An operator sets the stroke of a crank by a knob and needs to read it, to 5 mm, from 0 to 175 mm.

The crank pin sits on a slide that moves along a fixed block. Stroke is twice the pin's offset. The block is 25 thick, and its upper face is the pointer. At zero stroke the pin's axis lies in the middle of the block.

The scale belongs on the slide's long edge, which is flat, 12 wide, and runs from 25.5 above the pin's axis to 113 below it. It must not stand more than 2 mm off that edge. It will see flux dust, gloves and wiping, so the marks must last. We make 40 machines a year, with one scale each.

Since stroke is twice the offset, 5 mm of stroke is 2.5 mm on the scale, and the full 175 takes 87.5. That gives 36 marks. The zero mark lies 12.5 above the pin's axis, level with the block's upper face when the pin is central.

The strip is stainless 304, 97.5 x 10 x 1, with 5 mm to spare beyond the first and last marks. It fits within the 12 mm edge and is glued on, so the slide needs no extra holes.

One laser engraves and cuts it. The marks are 0.2 wide and 0.3 deep, so they survive wiping where print would not. Every fifth mark, at 25 mm of stroke, is 7 long and the others are 4. There are no figures, so the operator counts the long marks.

The model, in CadQuery:

```python
"""Cam scale."""

import cadquery as cq

STROKE = 175
BLOCK_T = 25


def scale_ticks():
    """One tick for 5 mm of stroke, read against the block's upper face: (place, length)."""
    return [(BLOCK_T / 2 - k * 2.5, 7 if k % 5 == 0 else 4) for k in range(STROKE // 5 + 1)]


result = cq.Workplane("XY", origin=(BLOCK_T / 2 - STROKE / 2 - 5, 0, 0)).box(
    STROKE / 2 + 10, 10, 1, centered=False
)

for length in (7, 4):
    ticks = (
        cq.Workplane("XY", origin=(0, 0, 0.7))
        .pushPoints([(x, 1 + length / 2) for x, long in scale_ticks() if long == length])
        .rect(0.2, length)
        .extrude(0.3)
    )
    result = result.cut(ticks)
```
